Please design the lower case of the left mop drive in a floor robot. Origin: the mop's axis at the case's underside, z up, in mm.

Gears lie between z 2.8 and 12.8: the output, 41 across, at the origin; then 32 across at (-13.9, -20.6) and 25 across at (-32.4, -25.5), both on 2 mm pins. The motor's pinion hangs in from the cover at (-38.1, -10.0) and needs 12 all round. The cover sits at z 13.6, with 2.2 mm screws at (-15.5, 18.5), (23.5, 4), (15.5, -18.5) and (-49.5, -22.5).

The output's hub runs in a bush 18 across and 6 long, with a flange 24 x 1 whose top is at z 2.6. Below, the chassis floor lies at z -3.3 to -0.3 and has a 22.8 hole for the hub. Chassis posts for 2.9 mm screws, 6.4 across at the top, end at z 11.6, at (27, -7) and (-19.5, -43).

A blocked pad gives 0.6 N m. Water drips nearby. 200,000 a year.

A blocked pad loads the output's teeth with 0.6 N m / 20 mm = 30 N, which at their 20 degree pressure angle pushes the gears apart with 11 N, and the pins stand in the plastic itself. The case must stay stiff, so it is moulded in nylon with 30% glass, which even when damp is about twice as stiff as PC-ABS.

The wall, 1.8 mm thick, follows the gears with 1 mm of room at the rim and 0.8 mm at the floor, above a 2 mm floor. The pins are pressed 1.9 mm deep into blind holes, so no water comes up beside them.

The bush sits in a boss 22.4 mm across that reaches 3.4 mm below the case. The boss fills the chassis hole with 0.2 mm to spare and so places the drive. The bush's flange lies in a shallow recess under the gear, which shuts it in.

Two lugs near the rim rest on the posts. They are 59 mm apart, so 0.6 N m loads each screw with only 10 N. A plain wall would pass the post at (-19.5, -43) with only 0.07 mm, less than the boss's play, and could meet the post before the boss meets its hole. So the wall's outside is hollowed by 0.3 mm beside that post, from the lug down, which leaves 1.5 mm of wall and a gap of 0.4 mm. Four ears at the wall take the cover's screws.

CAD program (build123d, mm):

```python
"""Mop gearcase."""

import math
from build123d import *

DRAFT = 1
RIB_DRAFT = 0.6
THIN = 2
TIGHT = 0.05
PIN_TIGHT = 0.015
BIG_CLEAR = 3.3
SMALL_PILOT = 1.8
SMALL_BOSS = 5.2
SHIFT = 0.3
PINION_18 = (0.5, 18, SHIFT)
FIRST_WHEEL, FIRST_PINION = (0.5, 48, -SHIFT), (0.6, 12, SHIFT)
SECOND_WHEEL, SECOND_PINION = (0.6, 52, -SHIFT), (0.8, 12, SHIFT)
MOP_GEAR = (0.8, 50, -SHIFT)
CASE_H, CASE_WALL, THRUST, GEAR_ROOM = 13.6, 1.8, 0.6, 1  # gearcases stand on z = 0, open toward +z
PIN_D = 2
PIN_Z = 0.7
MOTOR_ROOM = 12
LARGE_FACE = dict(shaft=2.3, boss=10, boss_h=2, apart=16, thread=2.5, pitch=0.45, depth=3.6)  # of the motor, which the cover carries
MOP_EARS, MOP_LUGS = [(-15.5, 18.5), (23.5, 4), (15.5, -18.5), (-49.5, -22.5)], [(27, -7), (-19.5, -43)]
MOP_BOSS_D = 22.4
POST_ROOM_D = 7.2  # round the chassis post beside the wall, which is 6.4 across at the top
MOP_BUSH = (16, 18, 6)
MOP_FLANGE = (24, 1)


def polar(r, angle, at=(0, 0)):
    return (at[0] + r * math.cos(math.radians(angle)), at[1] + r * math.sin(math.radians(angle)))


def turned(point, angle, about=(0, 0)):
    x, y = point[0] - about[0], point[1] - about[1]
    return polar(math.hypot(x, y), math.degrees(math.atan2(y, x)) + angle, about)


def bearing(start, end):
    return math.degrees(math.atan2(end[1] - start[1], end[0] - start[0]))


def disc(d, at=(0, 0)):
    return Pos(*at) * Face(Wire.make_circle(d / 2))


def discs(d, places):
    return [disc(d, at) for at in places]


def outline(points, r=0):
    """A polygon with its corners rounded."""
    area = sum(a[0] * b[1] - a[1] * b[0] for a, b in zip(points, [*points[1:], points[0]]))
    face = Face(Wire.make_polygon([(*p, 0) for p in (points if area > 0 else points[::-1])]))
    return face.fillet_2d(r, face.vertices()) if r else face


def arc(r, a0, a1, at=(0, 0)):
    return Edge.make_three_point_arc(*[(*polar(r, a, at), 0) for a in (a0, (a0 + a1) / 2, a1)])


def closed(edges):
    """The face inside edges that are joined end to start by straight lines."""
    links = [Edge.make_line(a @ 1, b @ 0) for a, b in zip(edges, [*edges[1:], edges[0]]) if (a @ 1 - b @ 0).length > 1e-6]
    face = Face(Wire([*edges, *links]))
    return face if face.normal_at().Z > 0 else -face


def hull(circles, grow=0):
    """The belt line round circles (centre, radius)."""
    outer = [max(circles, key=lambda c: turned(c[0], -a)[0] + c[1]) for a in range(360)]
    ring = [c for k, c in enumerate(outer) if c != outer[k - 1]]
    leave = [bearing(a[0], b[0]) - math.degrees(math.acos((a[1] - b[1]) / math.dist(a[0], b[0]))) for a, b in zip(ring, [*ring[1:], ring[0]])]
    return closed([arc(r + grow, leave[k - 1], leave[k - 1] + (leave[k] - leave[k - 1]) % 360, at) for k, (at, r) in enumerate(ring)])


def slot(a, b, w):
    return hull([(a, w / 2), (b, w / 2)])


def prism(sketch, z0, z1, draft=None, on=Plane.XY):
    """Extrudes a sketch from z0 to z1, narrowing toward z1. Walls to 3 mm go without draft."""
    draft = DRAFT * (abs(z1 - z0) > 3) if draft is None else draft
    solids = []
    for face in [f for s in (sketch if isinstance(sketch, list) else [sketch]) for f in s.faces()]:
        solid = Solid.extrude(Pos(0, 0, z0) * face, (0, 0, z1 - z0))
        if draft:
            sides = [f for f in solid.faces() if abs(f.normal_at().Z) < 0.5]
            solid = solid.draft(sides, Plane((0, 0, z0), z_dir=(0, 0, z1 - z0)), draft)
        solids.append(on.location * solid)
    return solids


def pad(sketch, z0, z1, draft=None, on=Plane.XY):
    add(prism(sketch, z0, z1, draft, on))


def pocket(sketch, z0, z1, draft=None, on=Plane.XY):
    add(prism(sketch, z0, z1, draft, on), mode=Mode.SUBTRACT)


def holes(d, places, z0, z1, on=Plane.XY):
    pocket(discs(d, places), z0, z1, 0, on)


def pilots(d, places, z0, z1):
    """Holes for thread-forming screws, on tapered core pins."""
    pocket(discs(d + 0.05, places), z0, z1, RIB_DRAFT)


def spun(profile, at=(0, 0)):
    """Revolves a profile of (radius, z) corners, or a sketch of it, about an upright axis."""
    face = outline(profile) if isinstance(profile, list) else profile
    return Pos(*at) * Solid.revolve(Plane.XZ.location * face, 360, Axis.Z)


def lead_in(d, places, z, way=-1, size=0.4):
    """Chamfers the mouths of holes that run from z the given way."""
    add([spun([(0, z), (d / 2 + size, z), (d / 2 - 0.1, z + way * (size + 0.1)), (0, z + way * (size + 0.1))], at) for at in places], mode=Mode.SUBTRACT)


def tip_radius(gear):
    module, teeth, shift = gear
    return module * (teeth / 2 + 0.9 + shift)


def spacing(a, b):
    return a[0] * (a[1] + b[1]) / 2


def train(*stages, face=LARGE_FACE):
    """Stages from the output back to the motor, each (wheel, pinion, direction): the centres of all shafts and the room round each."""
    centres = [(0, 0)]
    for wheel, pinion, direction in stages:
        centres.append(polar(spacing(wheel, pinion), direction, centres[-1]))
    radii = [tip_radius(wheel) + GEAR_ROOM for wheel, _, _ in stages] + [MOTOR_ROOM]
    ratio = math.prod(wheel[1] / pinion[1] for wheel, pinion, _ in stages)
    return dict(stages=stages, centres=centres, room=list(zip(centres, radii)), ratio=ratio, across=stages[-1][2] + 90, face=face)


MOP_TRAIN = train((MOP_GEAR, SECOND_PINION, -124), (SECOND_WHEEL, FIRST_PINION, -165), (FIRST_WHEEL, PINION_18, 110))


def case_walls(gears, ears):
    """Floor, wall and screw ears of a gearcase."""
    pad([hull(gears["room"], CASE_WALL), *discs(SMALL_BOSS, ears)], CASE_H, 0)


def case_room(gears, ears):
    """Hollows a gearcase and gives it its holes for gear pins and screws."""
    pins = gears["centres"][1:-1]
    pocket(hull(gears["room"]), CASE_H, THIN)
    pad(discs(5, pins), THIN, THIN + THRUST)
    holes(PIN_D - PIN_TIGHT, pins, PIN_Z, THIN + THRUST)
    pilots(SMALL_PILOT, ears, CASE_H, 3)


def case_lugs(gears, lugs):
    """Screw lugs at the rim, each tied to the nearest gear's wall."""
    pad([slot(at, min(gears["room"], key=lambda c: math.dist(c[0], at) - c[1])[0], 7) for at in lugs], CASE_H, CASE_H - THIN)
    holes(BIG_CLEAR, lugs, CASE_H, CASE_H - THIN)


def mop_bush_seat():
    """The bush's flange lies under the gear, which shuts it in."""
    (_, outer, length), (flange_d, flange_t), top = MOP_BUSH, MOP_FLANGE, THIN + THRUST
    pad(disc(MOP_BOSS_D), 0, top - length)
    holes(outer - TIGHT, [(0, 0)], top - length, THIN)
    holes(flange_d + 0.4, [(0, 0)], THIN, top - flange_t)
    lead_in(outer, [(0, 0)], top - flange_t)


with BuildPart() as case:
    case_walls(MOP_TRAIN, MOP_EARS)
    case_lugs(MOP_TRAIN, MOP_LUGS)
    pocket(disc(POST_ROOM_D, MOP_LUGS[1]), CASE_H - THIN, 0, -RIB_DRAFT)  # hollows the wall's outside, so that the boss alone places the case
    case_room(MOP_TRAIN, MOP_EARS)
    mop_bush_seat()

result = case.part
```
